At the rear of a plasma cleaner's vacuum chamber, an earthed part must join two 106 mm wide plates to the rear wall, pass 130 W and the RF return into it, and bear 1 kg up to 238 mm forward. From the axis and that wall, the upper plate's underside lies 37 mm up and the lower plate's top 34 mm down, each with two 5.5 mm holes 30 mm to either side and 9 mm forward; the wall has M5 threads 44 mm to either side and 18 mm up and down, and 6.2 mm locating holes midway between them. A live strip, 20 x 2.28 mm, runs back under the upper plate and down the wall to a screw with an 8.5 mm head, 18 mm below the axis, always 2.5 mm from earthed metal, in oxygen plasma; 200 are made a year.

Heat and RF current both need a broad, bare metal joint, so this is a solid block of 6061-T6, 106 x 71 x 18 mm, milled from bar and left without anodising. About 57 cm² of it touches the wall, which makes 130 / 57 = 2.3 W/cm².

The live strip runs in a channel in the rear face, 25 mm wide and 7.28 mm deep. That leaves 2.5 mm on every side of the strip, and the wall closes the channel. A notch of the same section lets the strip in at the top. The terminal screw goes in through a 13.5 mm hole, which also leaves 2.5 mm round its head.

Bores of 5.98 mm grip two 6 mm pins. They hang the assembly on the wall while its screws are driven from the front. The load's moment is small: 10 N × 0.238 m = 2.4 N m.

The 18 mm thickness leaves 6.5 mm of metal on either side of the M5 threads for the plates.

The part in build123d (millimetres):

```python
"""Cassette heel. The face on the rear wall is z = 0, and z runs forward; y is the height from the chamber's axis, so REAR points up here
and FRONT down. The live strip passes over the notch and down the channel."""

from build123d import *

DOWN = (Align.CENTER, Align.CENTER, Align.MAX)
RIGHT = (1, 0, 0)
REAR = (0, 1, 0)
FRONT = (0, -1, 0)
ABOVE = (0, 0, 1)


def corners(a, b, at=(0, 0)):
    """The four corners of a rectangle with half sides a and b."""
    return [(at[0] + i * a, at[1] + j * b) for i, j in ((-1, -1), (1, -1), (1, 1), (-1, 1))]


def either_side(half, at=(0, 0)):
    return [(at[0] - half, at[1]), (at[0] + half, at[1])]


CLEAR = {3: 3.4, 4: 4.5, 5: 5.5, 6: 6.6, 8: 8.5}  # clearance holes
PITCH = {3: 0.5, 4: 0.7, 5: 0.8, 6: 1, 8: 1.25, 10: 1.5}
LENGTH = 270
SEAL_Y = -15  # the face on which the door shuts
END_Y = SEAL_Y + LENGTH
DARK_SPACE = 2.5  # between live and earthed metal, too narrow for a glow
CASSETTE_W = 106
HEEL_T, HEEL_TOP, HEEL_FOOT, HEEL_HOLE = 18, 37, -34, 13.5  # the terminal screw goes in by the hole
HEEL_SCREWS = corners(44, 18)
JOINT_SCREWS, JOINT_THREAD = either_side(30, (0, END_Y - HEEL_T / 2)), 17  # upper and lower plates into the heel
HEEL_PINS = either_side(44)
PIN_SEAT = 5.98
ELECTRODE_T = 2.28
TAIL_W = 20
CHANNEL_W, CHANNEL_H = TAIL_W + 2 * DARK_SPACE, ELECTRODE_T + 2 * DARK_SPACE
FEED_Z = -18


def on(at, way, x_way=None):
    """A place whose z points along way; on upright faces its y points up."""
    way = Vector(way)
    return Plane(at, x_dir=x_way or (Vector(ABOVE).cross(way) if abs(way.Z) < 1 else RIGHT), z_dir=way).location


def round_bar(d, z0, z1, at=((0, 0),), mode=Mode.ADD):
    with Locations(*[(x, y, (z0 + z1) / 2) for x, y in at]):
        Cylinder(d / 2, abs(z1 - z0), mode=mode)


def bore(d, z0, z1, at=((0, 0),)):
    round_bar(d, z0, z1, at, Mode.SUBTRACT)


def block(w, h, z0, z1, at=((0, 0),), mode=Mode.ADD):
    with Locations(*[(x, y, (z0 + z1) / 2) for x, y in at]):
        Box(w, h, abs(z1 - z0), mode=mode)


def pocket(w, h, z0, z1, at=((0, 0),)):
    block(w, h, z0, z1, at, Mode.SUBTRACT)


def drill(places, d, depth):
    """Holes that go down each place's z."""
    with Locations(*places):
        Cylinder(d / 2, depth, align=DOWN, mode=Mode.SUBTRACT)


def tap(places, d, depth):
    """Blind threads, with the core hole two pitches deeper."""
    drill(places, d, depth)
    drill(places, d - PITCH[d], depth + 2 * PITCH[d])


with BuildPart() as heel:
    block(CASSETTE_W, HEEL_TOP - HEEL_FOOT, 0, HEEL_T, [(0, (HEEL_TOP + HEEL_FOOT) / 2)])
    with BuildSketch():
        SlotCenterPoint((0, HEEL_TOP), (0, FEED_Z), CHANNEL_W)
    extrude(amount=CHANNEL_H, mode=Mode.SUBTRACT)
    pocket(CHANNEL_W, 2 * CHANNEL_H, 0, HEEL_T, [(0, HEEL_TOP)])
    bore(HEEL_HOLE, 0, HEEL_T, [(0, FEED_Z)])
    bore(CLEAR[5], 0, HEEL_T, HEEL_SCREWS)
    bore(PIN_SEAT, 0, HEEL_T, HEEL_PINS)
    tap([on((x, y, HEEL_T / 2), way) for x, _ in JOINT_SCREWS for y, way in ((HEEL_TOP, REAR), (HEEL_FOOT, FRONT))], 5, JOINT_THREAD)

result = heel.part
```
